- One sheet of one tooth in a motor stator. Twelve teeth make the ring; 120 sheets make a tooth 60 mm high.
- Datum: motor axis, with the tooth's centreline at 0°. Neighbouring teeth lie at 30° either way and must key together and be welded outside.
- Outside: a frame bore of 160.04 mm.
- Inside: a ten-pole rotor, 115.6 mm across, which needs 0.7 mm of running gap a side.
- Each flank takes 50 turns of 1.25 mm wire (61 mm² of copper) over 0.25 mm film. The tooth is wound before the ring is closed.
- An end insulator's peg, 2.44 mm at its root, enters on the centreline 72.7 mm from the axis.
- Peak torque of 42.9 N m puts 61 N on each tooth; the field alternates at up to 208 Hz.
- 17.28 million a year.

At 17 million a year this is a progressive-die part, in 0.5 mm M400-50A that comes with its bonding varnish. The die pierces the 2.5 mm peg hole first and uses it to pilot the strip, then blanks the tooth.

The tooth is 14 mm wide. Each side keeps a half slot 10 mm high and 9.3 to 12 mm wide, about 107 mm² for 61 mm² of copper, the film and the gaps between round wires. The flux splits two ways in the yoke, which therefore needs about half the tooth's width. It is 6.5 mm deep at the joint, of which the weld's notch takes 0.8 mm.

The tips leave a 4 mm slot opening. That would hinder winding in a closed ring, but this tooth is wound alone. A round tongue of 1.2 mm radius keys into the next tooth's groove, which has 0.02 mm more radius. Corners cut by 0.8 mm form a notch at each joint for the weld, so the seam stays inside the 160 mm circle.

The model, in build123d:

```python
"""Stator lamination. One sheet of one tooth, which lies on Y. Its tongue keys into its neighbour's groove, under a notch for the weld."""

from math import cos, degrees, radians, sin, tan
from build123d import *

TEETH = 12
STATOR_D = 160
STATOR_BORE = 117
SHEET = 0.5
TOOTH_W, TIP_Y, YOKE_Y, SLOT_OPENING, TIP_T, SLOT_R = 14, 61, 71, 4, 1.6, 0.5
TONGUE_AT, TONGUE_R, WELD_NOTCH = 76.4, 1.2, 0.8
PEG_Y = 72.7
PEG_D = 2.5


def polar(r, angle):
    return r * cos(radians(angle)), r * sin(radians(angle))


def lean(height, angle):
    return height * tan(radians(angle))


half = 180 / TEETH
joint, tip = 90 - half, 90 - half + degrees(SLOT_OPENING / STATOR_BORE)
flank = [polar(STATOR_BORE / 2 - 2, tip), polar(STATOR_BORE / 2 + TIP_T, tip), (TOOTH_W / 2 + 3, TIP_Y), (TOOTH_W / 2, TIP_Y), (TOOTH_W / 2, YOKE_Y), (lean(YOKE_Y, half), YOKE_Y), polar(STATOR_D / 2 + 5, joint)]
with BuildPart() as lamination:
    with BuildSketch() as tooth:
        Polygon(flank + [(-x, y) for x, y in flank[::-1]], align=None)
        Circle(STATOR_D / 2, mode=Mode.INTERSECT)
        Circle(STATOR_BORE / 2, mode=Mode.SUBTRACT)
        fillet(tooth.vertices().filter_by(lambda v: abs(v.X) < lean(YOKE_Y, half) - 1), SLOT_R)
        chamfer(tooth.vertices().group_by(Axis.Y)[-1], WELD_NOTCH)
        with Locations(polar(TONGUE_AT, joint)):
            Circle(TONGUE_R)
        with Locations(polar(TONGUE_AT, 180 - joint)):
            Circle(TONGUE_R + 0.02, mode=Mode.SUBTRACT)
        with Locations((0, PEG_Y)):
            Circle(PEG_D / 2, mode=Mode.SUBTRACT)
    extrude(amount=SHEET)

result = lamination.part
```
